In an exoskeleton's hip joint a 6 mm steel pin runs along a curved groove, 6.4 mm wide and 4 mm deep, and lands on the metal at either end at up to 0.2 m/s. The metal takes the full load of about 1.2 kN. The motor's rotor, geared 20 to 1, acts on the pin like a mass of about 40 kg. Beyond each end the groove runs on as a pocket 3.2 mm wide and 4 mm deep, with corners of 1.55 mm radius, whose far wall lies 7 mm past the landing point. Design the buffer for this pocket, which softens the last millimetre before the pin lands. Gear grease and dust can reach it, at 0 to 40 °C. The yearly need is 2,000.

The buffer only has to take the knock out of the landing, because the metal carries the load. At full speed the pad alone fails to do that. Squeezed by 1 mm, it pushes back with about 8 N (5 MPa × 12.8 mm² × 1/8), or some 30 N if the pocket's walls make it four times as stiff, and so takes up at most 0.02 J. The rotor alone brings 0.8 J at 0.2 m/s. No rubber in this pocket could take that up within 1 mm, as it would have to bear 800 N on average, or over 60 MPa.

So the drive's designer is asked to slow the joint over the last 5 mm of the pin's way to the rubber, until the pin moves at no more than 0.01 m/s when it gets there. That takes about 160 N at the pin (0.8 J over 5 mm), and the motor can give over 400 N there. The rotor then brings only 0.002 J, and even without the walls' help the pad takes up 0.004 J (half of 8 N × 1 mm). Pin, metal and gears must also be checked for a landing at full speed, which a fault in the drive can still cause. The pad then softens the slow landings, and NBR stands the grease.

The pad is 8 mm long. It rests on the pocket's far wall and so stands 1 mm into the pin's path. When the pin meets the metal, the rubber is squeezed by an eighth of its length, which it can bear at every stop without taking a set quickly. A shorter pad of 7 mm would touch the pin only as it lands, too late to soften anything.

It is cut from 4 mm sheet on a steel-rule die, so the sheet's thickness gives the depth and the pad lies flush with the groove's edge. Both ends are almost fully round. They match the pocket, and the pad can go in either way round. It is bonded in place.

The model, in CadQuery:

```python
"""Stop pad."""

import cadquery as cq

STOP_GROOVE = (6.4, 4)
STOP_PAD = (8, 3.2)  # long, wide; for landings that the drive has slowed to 0.01 m/s

result = (
    cq.Workplane("XY")
    .rect(*STOP_PAD)
    .extrude(STOP_GROOVE[1])
    .edges("|Z")
    .fillet(STOP_PAD[1] / 2 - 0.05)
)
```
